960 shafts a year are needed for the direct-drive motors of a cargo drone, half of which hang upside down, so the rotor's thrust of about 200 N acts along the shaft in either direction at up to 4,000 rpm. Measured from the outer face of the lower bearing, two 15 × 28 × 7 mm ball bearings lie at 0 to 7 and 21 to 28 mm, the 3 mm roof of the rotor bell at 37 to 40 mm, and the propeller hub from 40 mm up; bell and hub both have a 12 mm centre bore and four M4 screws on a 26 mm circle, which come from above. A 1 mm shim and a 15 mm circlip go under the lower bearing, and rain can reach the shaft.

The shaft has to centre bell and hub on the bearings and hold the rotor both ways. I turn it from 42CrMo4 and plate it with nickel.

The journal is 15.01 mm, a press fit in the inner rings. An 18 mm shoulder stops against the upper bearing, with a 0.3 mm fillet that stays inside the ring's own rounding. Thrust the other way goes through the shim to the circlip, in a groove 14.3 mm across and 1.1 mm wide.

A flange, 35 mm across and 5 mm thick, carries the four M4 threads, so the same screws clamp hub and bell to it. Above it the pilot is 12.03 mm through the bell, for a press fit, and then 11.96 mm, so that the hub slides on by hand. An 8 mm bore saves weight and still leaves 3.1 mm of wall under the groove.

CAD program (CadQuery, mm):

```python
"""Rotor shaft. The lower bearing's outer face, from which the brief measures, is z = 52; z points to the propeller hub."""

import cadquery as cq

LEAD = 0.5
RUN = 0.04  # play of a running or sliding pin
BEARING_W = 7
BEARING_Z = (52, 73)
BELL_TOP = 92
BELL_T = 3
SHAFT_END, SHAFT_BORE, SHAFT_SHOULDER_D, SHAFT_FILLET, SHAFT_FLANGE_D, SHAFT_FLANGE_Z = 48, 8, 18, 0.3, 35, 84
PILOT_D, PILOT_TOP, PRESS = 12, 97, 0.03
CLIP_GROOVE_D, CLIP_GROOVE_W, CLIP_T, SHIM_T = 14.3, 1.1, 1, 1  # DIN 471, 15 x 1; shims take up the end play
JOURNAL = 15.01  # m5
HUB_SCREW_R = 13

BASE_TOP = BEARING_Z[1] + BEARING_W
BELL_UNDER = BELL_TOP - BELL_T
CLIP_TOP = BEARING_Z[0] - SHIM_T
CLIP_GROOVE = CLIP_TOP - CLIP_T, CLIP_TOP - CLIP_T + CLIP_GROOVE_W
SHAFT_PROFILE = [
    (SHAFT_BORE, SHAFT_END), (JOURNAL - 2 * LEAD, SHAFT_END), (JOURNAL, SHAFT_END + LEAD), (JOURNAL, CLIP_GROOVE[0]), (CLIP_GROOVE_D, CLIP_GROOVE[0]),
    (CLIP_GROOVE_D, CLIP_GROOVE[1]), (JOURNAL, CLIP_GROOVE[1]), (JOURNAL, BASE_TOP), (SHAFT_SHOULDER_D, BASE_TOP), (SHAFT_SHOULDER_D, SHAFT_FLANGE_Z), (SHAFT_FLANGE_D, SHAFT_FLANGE_Z),
    (SHAFT_FLANGE_D, BELL_UNDER), (PILOT_D + PRESS, BELL_UNDER), (PILOT_D + PRESS, BELL_TOP - LEAD), (PILOT_D - RUN, BELL_TOP), (PILOT_D - RUN, PILOT_TOP - LEAD), (PILOT_D - RUN - 2 * LEAD, PILOT_TOP), (SHAFT_BORE, PILOT_TOP)]


def is_journal_corner(edge):
    """The inner corner between the journal and the shoulder."""
    return (
        edge.geomType() == "CIRCLE"
        and abs(edge.Center().z - BASE_TOP) < 0.01
        and abs(edge.radius() - JOURNAL / 2) < 0.01
    )


def make_rotor_shaft():
    shaft = (
        cq.Workplane("XZ")
        .polyline([(d / 2, z) for d, z in SHAFT_PROFILE])
        .close()
        .revolve(360, (0, 0, 0), (0, 1, 0))
        .edges()
        .filter(is_journal_corner)
        .fillet(SHAFT_FILLET)
    )
    hub_screw_holes = (
        cq.Workplane("XY", origin=(0, 0, SHAFT_FLANGE_Z))
        .polarArray(HUB_SCREW_R, 45, 360, 4)
        .circle(4 / 2)
        .extrude(BELL_UNDER - SHAFT_FLANGE_Z)
    )
    return shaft.cut(hub_screw_holes)


result = make_rotor_shaft()
```
